Four 45 mm propellers turn at (±36.35, ±36.35) from the centre of a small indoor quadcopter, nose towards -y. We need a guard that a wall touches first and that bears a 10 N knock anywhere round a propeller. Stay within 140 x 140 mm.

It rests on six M2 posts, 3.5 mm across, at (±20.6, ±15) and (±36.35, 0). The four inner ones also hold rubber feet, 7.4 mm across but cut away within 23.3 mm of the propellers' axes, of a sprung pod above. Four of the pod's screw heads, 3.8 mm across, dip 0.5 mm below your upper face at (±7.75, -20.3) and (±21, 8.3), and must never touch. Battery leads and a video plug 8 mm wide rise through the middle.

In front, a camera 20 mm wide swings down through your level, reaching back to y = -33. Behind, a tray 18.8 mm wide stands in your level from y = 35 to 59.8, held by M2 screws at (±12.7, 49.8). We build 300 a year.

One plate with four rings keeps all the gaps true to each other. I rout it from phenolic laminate, which needs no tool at 300 a year and doesn't screen the radio.

Each ring is 46.6 mm inside, 0.8 mm from the blade tips, and 53 mm outside, so a flat wall stays 4 mm from the blades. The thickness is set by the knock. At 2.5 mm I estimate 80 MPa under 12 N, against about 100 that the laminate bears; a test must confirm it.

Notches 20.6 mm wide at front and rear clear the camera and the tray, and their crossbars at y = ±32.2 leave the camera 0.8 mm. The notches' corners have a radius of only 1 mm, because 2 mm would overlap a square-edged camera by 0.08 mm at y = -33; 1 mm leaves it 0.27 mm there. Sharper corners raise the stress beside them a little, so the test must include knocks that load them. Ears beside the notches carry the tray's holes, and blend into the rings with 4 mm radii. One large opening in the middle frees the pod's screw heads and lets the leads through, while leaving material under the four rubber feet. The upper edges are broken by 0.25 mm.

The model, in build123d:

```python
"""Guard plate."""

import math
from build123d import *

OUTLINE = 125.7
RING_OD, RING_ID = 53, 46.6
ROTOR = (OUTLINE - RING_OD) / 2  # each rotor axis from the centre, in x and in y
INNER_POST = (20.6, 15)  # four posts under the pod's rubber feet; two more stand at the sides, at y = 0
EAR = (12.7, 49.8)  # accessory holes in the guard
M2_CLEAR = 2.1
EDGE_BREAK = 0.25
GUARD_T = 2.5  # 1.5 in carbon; in phenolic laminate the rings need this much to bear a 12 N knock
BRIDGE_X, BRIDGE_R = 38.7, 2
SLOT_X, SLOT_W, SLOT_L = 32.1, 4.5, 20.6
CROSSBAR_Y, NOTCH_X, NOTCH_R, EAR_Y, EAR_R, EAR_BLEND = 32.2, 10.3, 1, 52.2, 2.6, 4  # the camera's square heel swings in the front notch, so NOTCH_R is small
GUARD_OPENING = [(10.8, 27.3, 2), (12.6, 20.8, 8), (16.6, 15.6, 4), (17.8, 11.4, 2.5), (27.5, 11, 1.5)]


def pair(p):
    return [(p[0], p[1]), (-p[0], p[1])]


def four(p):
    return pair(p) + pair((p[0], -p[1]))


def both_sides(half):
    return half + [(-x, y, r) for x, y, r in reversed(half)]


def rounded(corners):
    """A face through corners (x, y, radius)."""
    with BuildSketch(mode=Mode.PRIVATE) as face:
        ring = [c[:2] for c in corners]
        clockwise = sum(a[0] * b[1] - a[1] * b[0] for a, b in zip(ring, ring[1:] + ring[:1])) < 0
        Polygon(*(ring[::-1] if clockwise else ring), align=None)
        for x, y, r in corners:
            if r:
                fillet(face.vertices().sort_by_distance((x, y, 0))[0], r)
    return face.sketch


def corners_of(plate):
    """The upright edges at which a plate's outline kinks."""
    ends, found = [(e.position_at(t), e.tangent_at(t)) for e in plate.faces().sort_by(Axis.Z)[0].edges() for t in (0, 1)], []
    for edge in plate.edges().filter_by(Axis.Z):
        ways = [way for at, way in ends if math.dist((at.X, at.Y), (edge.center().X, edge.center().Y)) < 1e-5]
        if len(ways) == 2 and ways[0].cross(ways[1]).length > 0.02:
            found.append(edge)
    return found


def top_edges(plate):
    """The edges of the upper face that the chamfer mill breaks: the outline and the windows."""
    face = plate.faces().sort_by(Axis.Z)[-1]
    return [e for w in face.wires() if w.length > 20 for e in w.edges()]


ROTORS = [(ROTOR, -ROTOR), (-ROTOR, -ROTOR), (-ROTOR, ROTOR), (ROTOR, ROTOR)]
LOBES = four(INNER_POST)
SIDE_POSTS = pair((ROTOR, 0))

opening = rounded(both_sides(GUARD_OPENING + [(x, -y, r) for x, y, r in reversed(GUARD_OPENING)]))
with BuildPart() as plate:
    with BuildSketch() as outline:
        with Locations(*ROTORS):
            Circle(RING_OD / 2)
        Rectangle(2 * BRIDGE_X, 2 * CROSSBAR_Y)
        with Locations(*pair(((NOTCH_X + ROTOR) / 2, 0))):
            Rectangle(ROTOR - NOTCH_X, 2 * EAR_Y)
        with Locations((0, ROTOR + CROSSBAR_Y), (0, -ROTOR - CROSSBAR_Y)):
            Rectangle(2 * NOTCH_X, 2 * ROTOR, mode=Mode.SUBTRACT)
        for spot, radius in (((NOTCH_X, EAR_Y), EAR_R), ((NOTCH_X, CROSSBAR_Y), NOTCH_R), ((BRIDGE_X, ROTOR - RING_OD / 2), BRIDGE_R)):
            fillet([outline.vertices().sort_by_distance((*p, 0))[0] for p in four(spot)], radius)
        with Locations(*ROTORS):
            Circle(RING_ID / 2, mode=Mode.SUBTRACT)
        with Locations(*pair((SLOT_X, 0))):
            RectangleRounded(SLOT_W, SLOT_L, 1.5, mode=Mode.SUBTRACT)
    extrude(amount=GUARD_T)
    fillet(corners_of(plate), EAR_BLEND)
    extrude(opening, GUARD_T, mode=Mode.SUBTRACT)
    chamfer(top_edges(plate.part), EDGE_BREAK)
    with Locations(*LOBES, *SIDE_POSTS, *four(EAR)):
        Hole(M2_CLEAR / 2)

result = plate.part
```
